- When a fitter on a ladder lifts a plug onto an overhead busway, this part finds its rail before any contact is made, and steers the plug sideways.
- Places in mm: x from the case's handle end, y from its middle, z from its outer back face; the duct lies towards -z.
- The rail runs along x. Its lip spans z -6 to -26, its outer face between y -83 and -80. Guide it at y -83.
- Other parts reach towards the duct: a locating key to z -46, earth contacts to -38, phase jaws to -32. The guide must lead them all.
- It stands on the steel back wall. An earth contact's face, at y -66, limits it there.
- A locating bar runs alongside, from y -99 to -96 and down to z -50.
- The case is 218 wide: its sides are at y -109 and 109.
- The 8.4 kg plug may lean on the guide's tip: 82 N.
- Indoors; 4,000 a year.

The guide must find the rail before the key or any contact meets the duct, so it reaches to z -58: 12 mm ahead of the key and 26 mm ahead of the jaws. It is 2 mm DC01 steel, laser cut, bent, and painted with the welded case.

- **Web:** 100 mm long, with its face at y -83. The length keeps the plug in line with the rail. With the plug's weight on the tip, the root sees 82 x 56 / (100 x 2² / 6) = 69 MPa.
- **Foot:** an 18 mm flange, spot welded to the back. It ends 1 mm short of the earth contact, and its bend stays 2 mm clear of the rail's front.
- **Tip:** two flanges turn outward, away from the rail. Their bends give the rail a rounded edge to slide over, and they stiffen the web's free edge. They pass 6 mm beyond the locating bar and stay within the case's width.

A notch 16 mm deep parts the two flanges.

The model, in CadQuery:

```python
"""Rail guide."""

import math

import cadquery as cq

MEDIUM = 2
STAND = 58
GUIDE_Y = -83


def quarter_bend(x, y, z, width, side):
    """A square bend of inside radius MEDIUM about (y, z); side is 1 for the foot on the back wall, -1 for the tip's flanges."""
    inner, outer = side * MEDIUM, side * 2 * MEDIUM
    c = math.sqrt(0.5)
    return (
        cq.Workplane("YZ", origin=(x, y, z))
        .moveTo(-outer, 0)
        .threePointArc((-outer * c, outer * c), (0, outer))
        .lineTo(0, inner)
        .threePointArc((-inner * c, inner * c), (-inner, 0))
        .close()
        .extrude(width)
    )


x0, x1, bend = 13, 113, 2 * MEDIUM
low, web = bend - STAND, GUIDE_Y - MEDIUM

guide = (
    cq.Workplane("XZ", origin=(0, GUIDE_Y, 0))
    .polyline([(x0, low), (75, low), (84, low + 12), (95, low + 12), (95, low), (x1, low), (x1, -bend), (x0, -bend)])
    .close()
    .extrude(MEDIUM)
    .edges("|Y")
    .edges(cq.selectors.BoxSelector((83, web - 1, low + 11), (96, GUIDE_Y + 1, low + 13)))
    .fillet(3)
)

# foot, on the back wall
top = (
    cq.Workplane("XY", origin=(x0, web, -MEDIUM))
    .moveTo(0, bend)
    .lineTo(x1 - x0, bend)
    .lineTo(x1 - x0, 18)
    .lineTo(0, 18)
    .close()
    .extrude(MEDIUM)
    .edges("|Z and >Y")
    .fillet(MEDIUM)
)

# long flange at the tip
long_foot = (
    cq.Workplane("XY", origin=(44, GUIDE_Y, -STAND))
    .polyline([(-31, -bend), (31, -bend), (31, -11), (17, -26), (-31, -26)])
    .close()
    .extrude(MEDIUM)
    .edges("|Z and <Y")
    .edges(">X")
    .fillet(3)
    .edges("|Z and <X and <Y")
    .fillet(9)
)

# short flange at the tip
short_foot = (
    cq.Workplane("XY", origin=(104, GUIDE_Y, -STAND))
    .polyline([(-9, -bend), (9, -bend), (9, -25), (-23, -25), (-9, -11)])
    .close()
    .extrude(MEDIUM)
    .edges("|Z and >X and <Y")
    .fillet(5)
    .edges("|Z and <X")
    .fillet(2)
)

guide = (
    guide
    .union(quarter_bend(x0, web + bend, -bend, x1 - x0, 1))
    .union(top)
    .union(quarter_bend(x0, GUIDE_Y - bend, low, 62, -1))
    .union(long_foot)
    .union(quarter_bend(95, GUIDE_Y - bend, low, 18, -1))
    .union(short_foot)
)

result = guide
```
